The wrist head of a 20 kg robot bends in a fork and houses the motor that turns the tool. Datum: where bend and tool axes cross.

1. Right: a gear output ends 46 mm out, with a 64 mm spigot, eight M6 threads on 44 mm and a slot for a 4 mm dowel 24 mm off axis. A steel ring, 55 mm across and 2 mm thick, goes under the screws' heads.
2. Left: a hollow trunnion on a face 48 mm out, 58 mm spigot, six M4 on 70 mm.
3. Front: an adapter disc of 93 mm seats 92 mm ahead, held by eight M5 on 82 mm. A 5 mm key in the top of the head's front rim sets the tool's zero.
4. The motor behind it is 60 mm square, 80 mm over its corners, and ends 20 mm behind the datum.
5. The fork is 102 mm wide inside and open for 94 mm behind the axis. On the right the gear's case, 86 mm across, stands 1 mm into that width. A 5 mm zeroing pin comes through the fork's right side, 59.5 mm ahead of the datum. Bend: ±115°.
6. Loads: 20 kg at 164 mm, 178 N m peak.
7. Splash-proof, light, 400 a year.

The motor fills most of the room, so the head is a thin shell around it. That suits a casting with a core. I use A356-T6 aluminium, sand cast with the mouth up and milled from three sides.

The body has a 45.5 mm radius with a round tail, so it turns freely in the fork. Inside, the room is 65 mm square with its corners cut to a 41.5 mm radius. That leaves 2.5 mm at the motor's flats, 1.5 mm at its corners and a 4 mm wall outside them. Across the bend axis the head is 96 mm wide, 3 mm clear of the fork on each side and 2 mm clear of the gear's case on the right.

Bending torque enters through a 7 mm floor on the right. Eight M6 at about 8.3 kN each grip with 66 kN × 0.15 × 22 mm = 220 N m, above the 178 N m peak. Their heads are inside, so they go in through the 58 mm bore opposite, which also lets a cutter face the floor. On their steel ring the heads end 31 mm out, 1 mm clear of the motor.

Milling the front leaves the mouth's outer edge sharp, and hands meet it. It therefore gets a 0.3 mm chamfer.

CAD program (CadQuery, mm):

```python
"""Wrist head."""

import math
import cadquery as cq


def right(x):
    return cq.Plane((x, 0, 0), (0, 1, 0), (1, 0, 0))


def left(x):
    return cq.Plane((x, 0, 0), (0, -1, 0), (-1, 0, 0))


def fore(y):
    return cq.Plane((0, y, 0), (-1, 0, 0), (0, 1, 0))


def polar(radius, angle):
    return radius * math.cos(math.radians(angle)), radius * math.sin(math.radians(angle))


def ring(circle, count):
    """Spots on a bolt circle, half a step off the upright."""
    return [polar(circle / 2, 90 + 360 * (k + 0.5) / count) for k in range(count)]


CENTRE = [(0, 0)]
STOCK = 2.5  # machining stock on castings
LEAD_IN = 0.5
EDGE_BREAK = 0.3  # chamfer on the cut edges that a hand meets
ZERO_GAUGE = 5  # at an axis' zero, a key or pin of this size enters both its links
PITCH = {4: 0.7, 5: 0.8}
CLEAR = {6: 6.6}


def facing(plane, d, over=STOCK + 0.5):
    return cq.Workplane(plane).circle(d / 2).extrude(over)


def drill(plane, d, depth, spots=CENTRE):
    return cq.Workplane(plane).pushPoints(spots).circle(d / 2).extrude(-depth)


def seat(plane, d, depth):
    """A seat for a pilot, bearing or seal, with a lead-in."""
    lead = cq.Solid.makeCone(d / 2 + LEAD_IN, d / 2, LEAD_IN, plane.origin, plane.zDir * -1)
    return drill(plane, d, depth).union(cq.Workplane(obj=lead))


def tap(plane, d, depth, spots):
    return drill(plane, d, depth, spots).union(drill(plane, d - PITCH[d], depth + 2 * PITCH[d], spots))


FLANGE_SEAT = 108
BEND_ZERO = [(59.5, 0)]  # the zeroing pin goes through the fork's right side into the head
HEAD_RADIUS, HEAD_MOUTH, HEAD_FRONT, HEAD_SIDE, HEAD_BARREL = 45.5, 52, 100, 48, 43
HEAD_ROOM, HEAD_FLANGE_ROOM = 41.5, (42.5, 80)  # radius round the motor's body; round its flange, and from where
HEAD_TAIL = (36.5, 18, 33.5, 30)  # the cored room round the bend axis: radius and half width behind the encoder, and where the trunnion's screws begin
HEAD_INSIDE, HEAD_FLOOR = 39, HEAD_SIDE - 2
ADAPTER_THICK = 16
FLANGE_MOTOR_AT = FLANGE_SEAT - ADAPTER_THICK

# A solid about y with a round tail, and the barrel across it
skin = (
    cq.Workplane("XY")
    .moveTo(0, -HEAD_RADIUS)
    .threePointArc(polar(HEAD_RADIUS, -45), (HEAD_RADIUS, 0))
    .lineTo(HEAD_RADIUS, 66)
    .lineTo(HEAD_MOUTH, 84)
    .lineTo(HEAD_MOUTH, HEAD_FRONT + STOCK)
    .lineTo(0, HEAD_FRONT + STOCK)
    .close()
    .revolve(360, (0, 0), (0, 1))
    .union(
        cq.Workplane("YZ")
        .workplane(offset=-(HEAD_SIDE + STOCK))
        .circle(HEAD_BARREL)
        .extrude(2 * (HEAD_SIDE + STOCK))
    )
)
# Rounds the corner where the barrel meets the rest
skin = (
    skin.edges()
    .filter(lambda e: e.geomType() != "LINE" and 10 < abs(e.Center().x) < HEAD_SIDE)
    .fillet(2)
)

# The cored room
deep, middle, shallow, outer = HEAD_TAIL
side = HEAD_INSIDE - STOCK
room = (
    cq.Workplane("XY")
    .polyline([
        (-side, 0), (-side, shallow), (-outer, shallow), (-middle, deep),
        (middle, deep), (outer, shallow), (side, shallow), (side, 0),
    ])
    .close()
    .revolve(360, (0, 0), (1, 0))
    .union(cq.Workplane("YZ").circle(26.5).extrude(-(HEAD_SIDE + 10)))
)
for radius, start in ((HEAD_ROOM, 0), HEAD_FLANGE_ROOM):
    length = HEAD_FRONT + 10 - start
    room = room.union(
        cq.Workplane(fore(start))
        .rect(65, 65)
        .extrude(length)
        .intersect(cq.Workplane(fore(start)).circle(radius).extrude(length))
    )

# Faces
part = (
    skin.cut(room)
    .cut(facing(right(HEAD_SIDE), 92))
    .cut(facing(left(-HEAD_SIDE), 92))
    .cut(facing(left(HEAD_INSIDE), 56, over=4))
    .cut(facing(fore(HEAD_FRONT), 112))
)
part = part.faces(">Y").edges(cq.selectors.RadiusNthSelector(-1)).chamfer(EDGE_BREAK)

# Right side: the bend output, its dowel and the zeroing pin
zero_pin = right(HEAD_RADIUS + 0.5)
part = (
    part.cut(seat(right(HEAD_SIDE), 64, 2))
    .cut(drill(right(HEAD_FLOOR), CLEAR[6], 10, ring(44, 8)))
    .cut(drill(right(HEAD_FLOOR), 4, HEAD_FLOOR - HEAD_INSIDE, [(0, 24)]))  # pressed flush, onto an anvil through the trunnion's bore
    .cut(drill(zero_pin, ZERO_GAUGE, 7, BEND_ZERO).union(drill(zero_pin, ZERO_GAUGE - 0.2, 8, BEND_ZERO)))
)

# Left side: the trunnion
part = (
    part.cut(seat(left(-HEAD_SIDE), 58, 20))
    .cut(tap(left(-HEAD_SIDE), 4, 9, ring(70, 6)))
)

# Front: the flange's case and the slot for the zeroing key
part = (
    part.cut(seat(fore(HEAD_FRONT), 93, HEAD_FRONT - FLANGE_MOTOR_AT))
    .cut(tap(fore(FLANGE_MOTOR_AT), 5, 14, ring(82, 8)))
    .cut(
        cq.Workplane(fore(HEAD_FRONT + 0.5))
        .center(0, (43 + 56) / 2)
        .rect(ZERO_GAUGE, 56 - 43)
        .extrude(-3.5)
    )
)

result = part
```
